- Carries the flux that links a busbar to a 50-turn secondary in a class 0.5 metering transformer.
- Must support 0.7 V across the 50 turns at 50 Hz with 250 A in the bar, and 0.84 V at 300 A.
- In a 15 kA fault it should saturate, to spare the meter.
- Sits concentric with the window axis. The case's inner sleeve reaches a radius of 19.0 mm, its outer walls stand at 27.1 mm, and its end walls are 31.4 mm apart with foam at both ends.
- Winding, with the insulation under and over it, needs 1.85 mm on every face.
- Enamelled wire up to 1.12 mm is pulled tight round its section.
- The whole transformer must stay below 300 g.
- 100,000 a year.

Any gap in the iron costs accuracy, so the core is a closed ring, wound from 0.27 mm grain-oriented strip with the flux along the grain. The end is welded, and annealing restores the steel after winding and grinding.

The radial room is scarce and the axial room is not. The section is therefore 3.5 mm thick and 25 mm wide, on a bore of 42.5 mm. That holds about 82 mm² of steel: 0.7 V gives 0.77 T, and 0.84 V gives 0.92 T. Saturation near 1.9 T is close enough to limit the meter's current in a fault. The ring weighs about 90 g.

Sharp strip edges would cut the enamel. They are ground to a radius of 0.9 mm and then coated with 0.25 mm of epoxy, so the wire bends on 1.15 mm.

The model, in build123d:

```python
"""Core."""

from build123d import *

CORE_ID, CORE_OD, CORE_W, CORE_EDGE_R = 42.5, 49.5, 25, 0.9
grow = 0

with BuildPart() as coil:
    with BuildSketch(Plane.XZ):
        with Locations(((CORE_OD + CORE_ID) / 4, 0)):
            RectangleRounded((CORE_OD - CORE_ID) / 2 + 2 * grow, CORE_W + 2 * grow, CORE_EDGE_R + grow)
    revolve(axis=Axis.Z)

result = coil.part
```
